Locate a 17 kg battery on the chassis of a floor-cleaning robot, so that it can't creep forward or back. Staff slide it in and out from the front.

Datum: the battery's centre, on the chassis' flat top.
- Battery: 172 mm long (fore and aft), 296 wide, 205 high.
- A 40 mm wide strap comes over it. Its feet are screwed down by M6 into the chassis, 166 mm to each side of the centre.
- A brush motor, 80 mm across, rises behind the battery to 42 mm above the chassis top. Its axis is 131 mm behind the datum and 122.5 mm to the right. It must not touch.

Braking at 2 m/s² puts 34 N on the part; floor strips add jolts. Damp air, 300 a year.

Stopping 34 N takes very little metal; the shape is set by access and by the motor. I fold it from 2 mm S235, laser-cut and powder coated.

The front and rear edges turn up 9 mm above the floor of the tray. That catches the battery, yet it need only be lifted 10 mm to slide out. The lips are 176 mm apart inside, 2 mm clear of the battery at each end. The sides have no lips, as the strap holds the battery there.

Two ears, 40 mm wide like the strap, reach out to 177 mm. Their 6.6 mm holes lie under the strap's feet, so the same two M6 screws hold strap and tray.

The raised motor comes to 91 mm behind the centre, and the rear lip stands at 90. One millimetre is too little, so lip and floor are cut back to 78 mm there.

The model, in CadQuery:

```python
"""Battery tray."""

import cadquery as cq

SIDES = (-1, 1)
THIN = 2
BRUSH_Y = 122.5
BATTERY_SIZE = (172, 296, 205)

STRAP_SCREWS = [(0, s * (BATTERY_SIZE[1] / 2 + 18)) for s in SIDES]

half = BATTERY_SIZE[0] / 2 + 2 * THIN

tray = (
    cq.Workplane("XY")
    .box(2 * half, BATTERY_SIZE[1] - 4, 11, centered=(True, True, False))
    .edges("|Y and <Z")
    .fillet(2 * THIN)
    .faces(">Z or <Y or >Y")
    .shell(-THIN)
)

strap = (
    cq.Workplane("XY")
    .rect(40, BATTERY_SIZE[1] + 58)
    .extrude(THIN)
    .edges("|Z")
    .fillet(4)
)

# clears the brush motor when it is raised
clearance = (
    cq.Workplane("XY", origin=(half - 12, BRUSH_Y - 35, 0))
    .box(22, 200 - (BRUSH_Y - 35), 20, centered=False)
    .edges("|Z")
    .fillet(4)
)

result = (
    tray.union(strap)
    .cut(clearance)
    .faces("<Z")
    .workplane(origin=(0, 0, 0))
    .pushPoints(STRAP_SCREWS)
    .hole(6.6)
)
```
